The stem of a tenor trombone's bell leads the air from the tuning slide to the flare. It consists of two equal parts that meet in a plane through its axis; this is one of them. Distances run from the tail end.

- Tail: enters a socket of 19.25 mm bore by 10 mm and is sealed there.
- Front: meets the flare edge to edge at 442.3 mm. The flare is 53.2 mm across outside, 0.46 mm thick, and opens at 6.5 degrees a side.
- At 218 mm a brace foot sits on the outside, curved for a stem of 26.3 mm and sloped 2 degrees.
- The passage opens steadily, without steps.
- The flare weighs 0.22 kg, with its centre of mass 80 mm ahead of the front end. Handling reaches 3 g.
- Breath moisture inside, sweat outside.
- 6,000 a year.

The passage must widen smoothly from a 19 mm tail to a 53 mm front and pass through 26.3 mm at the brace. A straight 10 mm tail, 19.05 mm across, fills the socket. From it one arc of 5,970 mm radius turns 3.5 degrees, and gives 26.3 mm and 2 degrees at 218 mm. A second arc of 1,300 mm turns 3 degrees more and arrives at the flare's 6.5 degrees, so there is no kink.

The part is pressed from C260 brass sheet, which is soft enough to form. As an exact half round it has no undercut and lifts straight off its tool. The 0.46 mm wall matches the flare's, so the edges can be butt welded and buffed flush. The front is cut 0.05 mm short for that weld.

Strength is no problem. The flare at 3 g weighs 6.5 N; at 304 mm from the brace that makes 1,970 N mm, and on the full stem's 240 mm³ about 8 MPa.

The part in FreeCAD (millimetres):

```python
"""Bell stem half."""

from math import cos, radians, sin
import FreeCAD as App
import Part
from FreeCAD import Vector

INCH = 25.4
GAP = 0.05  # left free at the flare end for the weld
LARGE_D = 3 / 4 * INCH
LAP = 10
BELL_T = 0.46
STEM_ARCS = [(5970, 3.5), (1300, 3)]  # radius and angle of each tangent arc, from the tail


def stem_points(inset=0):
    """The stem arcs as (along, radius): start, then the middle and end of each arc."""
    x, y, heading = LAP, LARGE_D / 2 - inset, 0
    points = [Vector(x, y, 0)]
    for radius, angle in STEM_ARCS:
        r = radius + inset
        cx, cy = x - r * sin(radians(heading)), y + r * cos(radians(heading))
        for turn in (heading + angle / 2, heading + angle):
            x, y = cx + r * sin(radians(turn)), cy - r * cos(radians(turn))
            points.append(Vector(x, y, 0))
        heading += angle
    return points


outside = stem_points()
inside = stem_points(BELL_T)[::-1]
FLARE_AT = outside[-1].x

tail_outside = Vector(0, LARGE_D / 2, 0)
tail_inside = Vector(0, LARGE_D / 2 - BELL_T, 0)
profile = Part.Wire([
    Part.LineSegment(tail_outside, outside[0]).toShape(),
    Part.Arc(outside[0], outside[1], outside[2]).toShape(),
    Part.Arc(outside[2], outside[3], outside[4]).toShape(),
    Part.LineSegment(outside[4], inside[0]).toShape(),
    Part.Arc(inside[0], inside[1], inside[2]).toShape(),
    Part.Arc(inside[2], inside[3], inside[4]).toShape(),
    Part.LineSegment(inside[4], tail_inside).toShape(),
    Part.LineSegment(tail_inside, tail_outside).toShape(),
])
stem = Part.Face(profile).revolve(Vector(0, 0, 0), Vector(1, 0, 0), 180)

# square off the flare end, a gap short of the flare
flare_end = Part.makeBox(
    LAP, 4 * LARGE_D, 4 * LARGE_D,
    Vector(FLARE_AT - GAP, -2 * LARGE_D, -2 * LARGE_D),
)

result = stem.cut(flare_end)
Part.show(result)
```
